Job: carry the screen from a patch plug's metal shell to the jack's metal housing. There is one on each side of the port, so 1,000,000 a year.

Take y back from the port's face and x from its centre. The plug's shell is about 11.6 wide and slides between port walls 11.9 apart. Each wall has a groove 3.1 high, its floor at x = 6.35 at the face; floor and sides open by 0.5 degree toward the rear. At y = 7.7 the groove ends in a wider room, with its side wall at x = 6.42 and at least 4.9 of free height. A plastic piece closes that room at y = 8.6 and can back whatever stands there. The part goes in from behind and must survive 750 matings without catching on the plug.

Pressing on a shell that may sit up to 0.3 off the wall takes a thin bow spring. I stamp it from 0.1 stainless spring steel 301, which needs no plating.

The strip is 2.8 wide and lies in the groove. It touches the floor near the face and again at y = 7.5, and bows inward between them to about x = 5.6. The shell's side lies at 5.65 to 5.95, so it always touches and presses the bow back by up to 0.35. Over a span of 7.3 that gives 6 × 190,000 × 0.1 × 0.35 / 7.3² = 750 MPa, within the yield of hard 301. The bow has a 2 mm radius and the front end is round, so the plug slides over it.

Behind the groove the strip widens to a head 4.4 high, which can't pass forward; the plastic piece backs its bent heel. Barbs 3.3 across bite into the groove's sides.

The part in OpenSCAD (millimetres):

```openscad
// Shield finger.

$fn = 96;

DRAFT = 0.5;
PLAY = 0.05;
SLOPE = tan(DRAFT);
CATCH_Y = 1.6;
PLUG_DEPTH = 6.1;
PLUG_STOP = CATCH_Y + PLUG_DEPTH;
GROOVE_W = 12.7;
ROOM_W = GROOVE_W + 2 * PLUG_STOP * SLOPE;
BOARD_Y = 10.2;
COMB_T = 0.9;
TIP_Y = PLUG_STOP + COMB_T;
FINGER_T = 0.1;
FINGER_W = 2.8;
FINGER_R = 2;
FINGER_TIP = 0.2;
FINGER_CREST = [5.6, 3.3];
FINGER_HEEL = [6.2, TIP_Y - PLAY];
FINGER_HEAD = 4.4;
FINGER_ROOT = 7.5;
FINGER_BARB_Y = 6.8;
FINGER_BARB_L = 1;
FINGER_BARB_W = 3.3;
FINGER_PATH = [
    FINGER_HEEL,
    [(ROOM_W - FINGER_T) / 2, FINGER_ROOT],
    FINGER_CREST,
    [(GROOVE_W - FINGER_T) / 2, FINGER_TIP]
];
eps = 0.01;

function unit(v) = v / norm(v);

function reversed(list) = [for (i = [len(list) - 1 : -1 : 0]) list[i]];

// An outline, from the points of its right half.
function both_sides(half) = [each half, for (p = reversed(half)) [-p.x, p.y]];

// The corners of a line that runs beside a path, to the left of its direction.
function beside(path, distance) =
    let (
        last = len(path) - 1,
        normals = [
            for (i = [0 : last - 1])
                let (s = unit(path[i + 1] - path[i])) [-s.y, s.x]
        ]
    )
    [
        for (i = [0 : last])
            let (m = normals[max(i - 1, 0)], n = normals[min(i, last - 1)])
            path[i] + (m + n) * distance / (1 + m * n)
    ];

// The arc that rounds corner p on the way from a to b.
function bend(a, p, b, radius) =
    let (
        u = unit(a - p),
        v = unit(b - p),
        inward = unit(u + v),
        sweep = 180 - acos(u * v),
        turn = sign(u.y * v.x - u.x * v.y),
        centre = p + inward * radius / cos(sweep / 2),
        middle = atan2(-inward.y, -inward.x),
        steps = ceil($fn * sweep / 360)
    )
    [
        for (i = [0 : steps])
            let (angle = middle + turn * sweep * (i / steps - 0.5))
            centre + radius * [cos(angle), sin(angle)]
    ];

// Spring strip, bent along its middle line.
module strip(path, thickness, radius, width) {
    linear_extrude(width, center = true)
        polygon([
            for (way = [path, reversed(path)])
                let (side = beside(way, thickness / 2))
                // Outside of the first bend, then inside of the second
                each [
                    side[0],
                    each bend(side[0], side[1], side[2], radius + thickness),
                    each bend(side[1], side[2], side[3], radius),
                    side[3]
                ]
        ]);
}

module outline() {
    translate([BOARD_Y, 0])
        hull()
            for (side = [-1, 1])
                translate([side * (BOARD_Y - FINGER_TIP - FINGER_W / 2), 0])
                    circle(d = FINGER_W);
}

module head() {
    translate([BOARD_Y, 0])
        square([2 * (BOARD_Y - PLUG_STOP - PLAY), FINGER_HEAD + 2 * eps], center = true);
}

// Barbs that bite into the groove's sides
module barb() {
    barbs = both_sides([
        [FINGER_W / 2, FINGER_BARB_Y - FINGER_BARB_L],
        [FINGER_BARB_W / 2, FINGER_BARB_Y]
    ]);
    polygon([for (p = reversed(barbs)) [p.y, p.x]]);
}

intersection() {
    strip(FINGER_PATH, FINGER_T, FINGER_R, FINGER_HEAD);
    rotate([90, 0, 90])
        linear_extrude(ROOM_W)
            union() {
                outline();
                head();
                barb();
            }
}
```
